The cutter motor of a robotic mower moves up and down through a hole in the floor of a dry tub. The gap round it has to stay closed at every height.

Datum: the cutter axis; heights above ground; mm.

- Lower clamp, on the moving motor cup: a ring gap 1.9 high, radius 35.5 to 39. Its upper face travels from 47 to 87.
- Upper clamp, on the tub: a gap from 112 to 113.9, over a land of radius 59.2 to 62.2. Screw bosses start at radius 65.
- Between the clamps: the cup's thread reaches radius 41.5 inside, and the tub's well has radius 59.2 outside. Neither may be rubbed.
- The cup does not turn. The seal must not push it noticeably up or down.
- Splashes, wet clippings, frost and summer heat.
- 30,000 a year.

The distance between the clamps changes from 65 to 25 mm. A sliding lip seal would run on a surface covered with wet clippings, so I close the gap with a folded sleeve that is clamped at both ends and slides on nothing.

EPDM stays soft in frost and stands water and weather. The sleeve has four folds between inner radii of 43.6 and 54.6 mm. That leaves 2.1 mm to the thread and, with the wall added, about 2 mm to the well. It is moulded 50 mm long. Its seven slanted walls measure about 91 mm along the surface, so at 65 mm they unfold and need not stretch. Each wall is about 1.3 mm thick, and at 25 mm they still have room.

The lower lip is 2.4 mm thick in a gap of 1.9 mm, a squeeze of a fifth. The upper flange fills its gap and has a 0.5 mm bead that presses on the land. The core leaves through the wide upper end, and the folds must stretch by a quarter over its crests, which this rubber allows.

The part in CadQuery (millimetres):

```python
"""Bellows, as moulded. Here z = 0 is the upper face of the lower clamp (the cup's foot), 62 above ground at this cutting height."""

import cadquery as cq

WELL_R = 59
WELL_Z = 112
CUT_HEIGHT = 35
CUP_OVER_BLADES = 27
CUP_Z = CUT_HEIGHT + CUP_OVER_BLADES
BELLOWS_R, BELLOWS_FOLDS, BELLOWS_T, BELLOWS_GAP = (43.6, 54.6), 4, 2.4, 1.9  # its lips are squeezed into the gap
SHIELD = [(24, 0), (35.5, 0), (35.5, -BELLOWS_GAP), (62, -BELLOWS_GAP), (104, -7), (117, -14), (120, -22.4), (120, -25)]


def bellows_line():
    """The inner crests and troughs (r, z), from the cup's foot up to the well."""
    step = (WELL_Z - CUP_Z - 2) / (2 * BELLOWS_FOLDS - 1)
    return [(BELLOWS_R[k % 2], 2 + step * k) for k in range(2 * BELLOWS_FOLDS)]


inner, foot, top = bellows_line(), SHIELD[2][1], WELL_Z - CUP_Z
outer = [(r + BELLOWS_T, z) for r, z in inner]
bead = [(WELL_R + 0.9, top), (WELL_R + 1.3, top + BELLOWS_GAP - BELLOWS_T), (WELL_R + 2.1, top + BELLOWS_GAP - BELLOWS_T), (WELL_R + 2.5, top)]
flange = [*bead, (WELL_R + 4.5, top), (WELL_R + 4.5, top + BELLOWS_GAP), (BELLOWS_R[1], top + BELLOWS_GAP)]
lip = [(BELLOWS_R[0], foot + BELLOWS_T), (SHIELD[1][0] + 0.2, foot + BELLOWS_T), (SHIELD[1][0] + 0.2, foot), (BELLOWS_R[0] + BELLOWS_T, foot)]
bellows = (
    cq.Workplane("XZ")
    .polyline(outer + flange + inner[::-1] + lip)
    .close()
    .revolve(360, (0, 0, 0), (0, 1, 0))
)

result = bellows
```
